We need the rear half of a coolant socket. It joins the socket's body to a push-on hose of 3/8 in bore. Measure everything from its front face.

The body enters from the front: an M16 × 1 male thread to 17 mm deep, then a 14.5 mm spigot to 23.5 mm. A 14 × 1.5 mm O-ring seals on the spigot. The spigot's end clamps a plate 14.4 mm across and 1 mm thick, whose flow windows reach out to 10.3 mm. The joint is tightened to 5 N m.

Outside, a hand sleeve of 19.95 mm bore slides over the first 9.1 mm and stops against the front face. A spring of 16.4 mm bore and 18.6 mm outside diameter also presses there with 13 N. At the hose's root a plastic collar, 1 mm thick with an 11.7 mm hole, must snap on and stay.

Coolant: water-glycol, 6.4 l/min, 6.9 bar, no burst at 20.7 bar. Quantity: 50,000 a year.

Stainless 303 bar, turned from both ends, suits a piece that is all bores, thread and barbs.

The tube is 19.8 mm across, which gives the hand sleeve 0.15 mm of play. Inside, a relief follows the thread, then a 14.6 mm bore takes the spigot and the plate, with its floor at 24.5 mm. The O-ring groove is 16.8 mm across: (1.5 − 1.15)/1.5 = 23% squeeze, right for a static seal. The wall over it is 1.5 mm and sees 2.07 × 8.4/1.5 = 12 MPa.

A 10.5 mm funnel clears the plate's windows and leads into a 7.2 mm bore, where the coolant runs at 2.6 m/s. The hose goes over a 9.8 mm shank with two barbs of 11.5 mm; its hold needs a test. The collar snaps over a 12.3 mm bead into a space 1.2 mm wide. A broached hexagon in the hose end, 7.05 mm across flats and 8 mm deep, takes a 7 mm key for tightening.

CAD program (OpenSCAD, mm):

```openscad
// Barb housing. z runs rearward from the socket's mouth, so the housing's front face is at z = 25.5 (TUBE_AT).

$fn = 96;
eps = 0.01;

PLAY = 0.1;
EDGE = 0.3;
BREAK = 0.1;
CARBIDE_POINT = 140;
LIP_R = 0.5;
// M16 x 1 at 5 N m with thread lock; it clamps the plate, here called the spider
NECK_D = 16;
NECK_PITCH = 1;
NECK_END = 42.5;
SPIGOT_D = 14.5;
BODY_L = 49;
SPIDER_T = 1;
TUBE_D = 19.8;
TUBE_AT = 25.5;
TUBE_END = 52.5;
FLOOR_AT = BODY_L + SPIDER_T;
FUNNEL_D = 10.5;
FUNNEL_END = 51.4;
HOSE_BORE = 7.2;
SHANK_D = 9.8;
BARB_D = 11.5;
BARB_L = 6;
SOCKET_L = 80.5;
BARBS_AT = [65, 73.5];
// the collar snaps over this bead
BEAD_D = 12.3;
BEAD_L = 2.5;
// socket for an ISO 2936 key of 7, which tightens the housing
KEY_AF = 7.05;
KEY_L = 8;
COLLAR_WALL = 1;
COLLAR_PLAY = 0.2;
JOINT_GROOVE = [16.8, 45.6, 2.1];  // root diameter, start, width

// Length of a cone between two diameters, at an angle to its axis.
function run(d0, d1, angle = 45) = abs(d1 - d0) / 2 / tan(angle);

function reverse(list) = [for (i = [len(list) - 1 : -1 : 0]) list[i]];

// Profiles are lists of [diameter, z].
BEAD_AT = TUBE_END + COLLAR_WALL + COLLAR_PLAY;
HOUSING_TUBE = [
    [TUBE_D - 2 * BREAK, TUBE_AT],
    [TUBE_D, TUBE_AT + BREAK],
    [TUBE_D, TUBE_END - EDGE],
    [TUBE_D - 2 * EDGE, TUBE_END]
];
LIP = [
    for (a = [0 : 6 : 90])
        [SHANK_D - 2 * LIP_R * (1 - cos(a)), SOCKET_L - LIP_R * (1 - sin(a))]
];
HOUSING_BARB = concat(
    [
        [BARB_D, TUBE_END],
        [BARB_D, BEAD_AT],
        [BEAD_D, BEAD_AT],
        [BEAD_D, BEAD_AT + EDGE],
        [SHANK_D, BEAD_AT + BEAD_L]
    ],
    [
        for (z = BARBS_AT)
            each [[SHANK_D, z], [BARB_D, z], [BARB_D, z + EDGE], [SHANK_D, z + BARB_L]]
    ],
    LIP,
    [[HOSE_BORE + 2 * EDGE, SOCKET_L]]
);
RELIEF_END = NECK_END + 2 * NECK_PITCH;
HOUSING_THREAD = [
    [NECK_D + 2 * BREAK, TUBE_AT],
    [NECK_D, TUBE_AT + BREAK],
    [NECK_D, RELIEF_END]
];
THREAD_RELIEF = [NECK_D + EDGE, NECK_END, RELIEF_END - NECK_END];
HOUSING_BORE = [
    [NECK_D - NECK_PITCH, RELIEF_END],
    [SPIGOT_D + PLAY, RELIEF_END + EDGE],
    [SPIGOT_D + PLAY, FLOOR_AT],
    [FUNNEL_D, FLOOR_AT]
];
HOUSING_PASSAGE = [
    [FUNNEL_D, FUNNEL_END],
    [HOSE_BORE, FUNNEL_END + run(HOSE_BORE, FUNNEL_D, CARBIDE_POINT / 2)],
    [HOSE_BORE, SOCKET_L - EDGE]
];

corners = concat(
    HOUSING_TUBE,
    HOUSING_BARB,
    reverse(concat(HOUSING_THREAD, HOUSING_BORE, HOUSING_PASSAGE))
);

module housing() {
    rotate_extrude()
        difference() {
            polygon([for (c = corners) [c[0] / 2, c[1]]]);
            for (groove = [THREAD_RELIEF, JOINT_GROOVE])
                translate([0, groove[1]])
                    square([groove[0] / 2, groove[2]]);
        }
}

module key_socket() {
    translate([0, 0, SOCKET_L - KEY_L])
        cylinder(d = KEY_AF / cos(30), h = KEY_L + eps, $fn = 6);
}

difference() {
    housing();
    key_socket();
}
```
